A syrup pump needs a piston that seals both ways in a PP bore measuring 17.43 mm at the low end of its travel and 17.60 mm at the top. It is carried by a tubular stem, 14.6 mm outside with a 12 mm socket, and syrup passes up through its middle. Measured from the piston's lower end, a spring 15 mm outside and 12.6 mm inside pushes up at 5 mm with 10 to 34 N. For shipping, a fixed post with a 6.5 mm land and a 45° tip enters the middle from below by 1.7 mm, tip included, and the passage must then be shut. Pressure below reaches 6 bar; on the return there is suction of up to 0.4 bar. It works wet in food syrup, with 50 °C rinses, and 1,000,000 are made yearly.

Sealing pressure one way and suction the other takes two lips facing opposite ways, and they must be soft, so the piston is moulded in LDPE. Both lips are 17.7 mm across and 0.7 mm thick, which makes them 0.10 to 0.27 mm tight over the bore's range. Pressure spreads the lower one, and the upper one keeps air out on the return. The 17.25 mm waist between them runs clear of the bore and carries the parting line, away from the sealing edges.

A hollow plug, 7 mm long and 12.3 mm across, is pressed into the stem's socket, and the spring pushes the same way, so it can't work out. The spring sits inside the lower skirt, round a central sleeve. The sleeve's 6.2 mm bore is the syrup's passage and grips the post's land by 0.3 mm when locked.

The model, in FreeCAD:

```python
"""Piston. The lower lip seals the down stroke, the upper one the suction; the plug goes into the stem.
The sleeve plugs onto the fixed post at the end of the lock; air under the skirt and in the post cushions the syrup shut in."""

import FreeCAD as App
import Part
from FreeCAD import Vector
from math import radians, sin, tan

LONG_DRAFT = 0.6
WALL = 1.2
SOFT_GRIP = 0.3  # interference on the diameter, where soft LDPE seals on another moulding
POST_D = 8.6
POST_BORE = 6.2
LIP_D, LIP_T, WAIST_D, SKIRT_L, WEB_T, CUP_L = 17.7, 0.7, 17.25, 5, 1.6, 5.4
PLUG_D, PLUG_L = 12, 7


def profile(*points):
    """Half a section of a round piece, through corners (diameter, height) or (diameter, height, radius)."""
    corners = [Vector(d / 2, 0, z) for d, z, *_ in points]
    edges, last = [], corners[0]  # the first corner stays sharp
    for i in range(1, len(points)):
        corner = start = end = corners[i]
        if len(points[i]) == 3:
            radius = points[i][2]
            back = (corners[i - 1] - corner).normalize()
            ahead = (corners[(i + 1) % len(corners)] - corner).normalize()
            half = back.getAngle(ahead) / 2
            start = corner + back * (radius / tan(half))
            end = corner + ahead * (radius / tan(half))
            middle = corner + (back + ahead).normalize() * (radius / sin(half) - radius)
        edges.append(Part.LineSegment(last, start).toShape())
        if len(points[i]) == 3:
            edges.append(Part.Arc(start, middle, end).toShape())
        last = end
    edges.append(Part.LineSegment(last, corners[0]).toShape())
    return Part.Face(Part.Wire(edges))


def taper(length, angle=LONG_DRAFT):
    """What a draft adds to a diameter over that length."""
    return 2 * length * tan(radians(angle))


top, high = SKIRT_L + WEB_T, SKIRT_L + WEB_T + CUP_L
lip, root, plug = LIP_D - 2 * LIP_T, WAIST_D - 1.6, PLUG_D + SOFT_GRIP
hole = PLUG_D - 2 * WALL
section = profile(
    (lip, 0), (LIP_D - 0.3, 0), (LIP_D, 0.6), (WAIST_D, SKIRT_L), (WAIST_D, top + 1), (LIP_D, high - 0.6),
    (LIP_D - 0.3, high), (lip, high), (root, top, 0.3), (plug, top), (plug - taper(PLUG_L - 1), top + PLUG_L - 1),
    (PLUG_D - 0.6, top + PLUG_L), (hole, top + PLUG_L), (hole - taper(PLUG_L), top, 0.5), (POST_BORE + taper(top), top, 0.5),
    (POST_BORE, 0), (POST_D - taper(SKIRT_L), 0), (POST_D, SKIRT_L, 0.5), (root, SKIRT_L, 0.3))

result = section.revolve(Vector(0, 0, 0), Vector(0, 0, 1), 360)
Part.show(result)
```
